Joins a stepper motor to the lead screw above it in an autosampler's lift: it must pass 0.14 N m both ways but no thrust, so that the screw can be pulled out upward and the motor dropped out downward. From the motor's face at z = 0, the 5 mm motor shaft ends at z = 18 and has a flat 2 mm off its axis; the screw's 4 mm end, with a flat 1.5 mm off its axis, spans z = 20 to 32, where its 6.35 mm thread starts. A separate sleeve of 15 mm bore turns round it from z = 4 to 38, a shaft seal takes the room up to z = 5, acid vapour may reach it, and we need 300 a year.

One end has to hold and the other has to slide, so the two ends differ. The piece is turned from 303 stainless, which cuts easily, and passivated. It resists acid vapour less well than 316, so its life there is to be tested.

The lower half has a 5 mm bore, 12 mm deep, and an M3 set screw on the motor shaft's flat. The upper half is a D-shaped socket, 0.02 mm larger than the screw's end all round, with nothing to fasten. The D is smaller than the 5 mm bore, so a broach can pass right through.

The length is 24 mm, from z = 7 to 31. It clears the seal by 2 mm and the screw's thread by 1 mm, so no thrust gets across. It holds 11 mm of the motor shaft and 10 mm of the screw's flat. Torque acts on half the flat, about 0.88 mm off the axis: 159 N on 13.2 mm² is 12 MPa.

The 13 mm outside gives the set screw its thread and leaves 1 mm to the sleeve. A cone at the top guides the screw in blind.

The part in FreeCAD (millimetres):

```python
"""Lift coupling. Passes torque but no thrust, so that the screw lifts out upward and the motor drops out downward.
The origin is the middle of its lower end, 7 above the motor's face."""

import FreeCAD as App
import Part
from FreeCAD import Vector

UP = Vector(0, 0, 1)
RIGHT = Vector(1, 0, 0)
SHAFT_D = 5
JOURNAL_D = 4
JOURNAL_FLAT = 1.5
LIFT_COUPLING_D = 13
LIFT_COUPLING_L = 24
LIFT_COUPLING_SCREW = 5.5
SOCKET_PLAY = 0.02


def lift_socket():
    """The D-shaped hole that the lift screw's end slides into."""
    hole = Part.makeCylinder(JOURNAL_D / 2 + SOCKET_PLAY, LIFT_COUPLING_L)
    flat = Part.makeBox(JOURNAL_D, 2 * JOURNAL_D, LIFT_COUPLING_L + 2,
                        Vector(JOURNAL_FLAT + SOCKET_PLAY, -JOURNAL_D, -1))
    return hole.cut(flat)


half = LIFT_COUPLING_L / 2
coupling = Part.makeCylinder(LIFT_COUPLING_D / 2, LIFT_COUPLING_L)
coupling = coupling.makeChamfer(0.3, [e for e in coupling.Edges if isinstance(e.Curve, Part.Circle)])

shaft_hole = Part.makeCylinder(SHAFT_D / 2, half)
shaft_lead = Part.makeCone(SHAFT_D / 2 + 0.3, SHAFT_D / 2, 0.3)
socket_lead = Part.makeCone(JOURNAL_FLAT, JOURNAL_FLAT + 1, 1, Vector(0, 0, LIFT_COUPLING_L - 1), UP)
screw_hole = Part.makeCylinder(3 / 2, LIFT_COUPLING_D / 2, Vector(0, 0, LIFT_COUPLING_SCREW), RIGHT)

for tool in (shaft_hole, shaft_lead, lift_socket(), socket_lead, screw_hole):
    coupling = coupling.cut(tool)

result = coupling.removeSplitter()
Part.show(result)
```
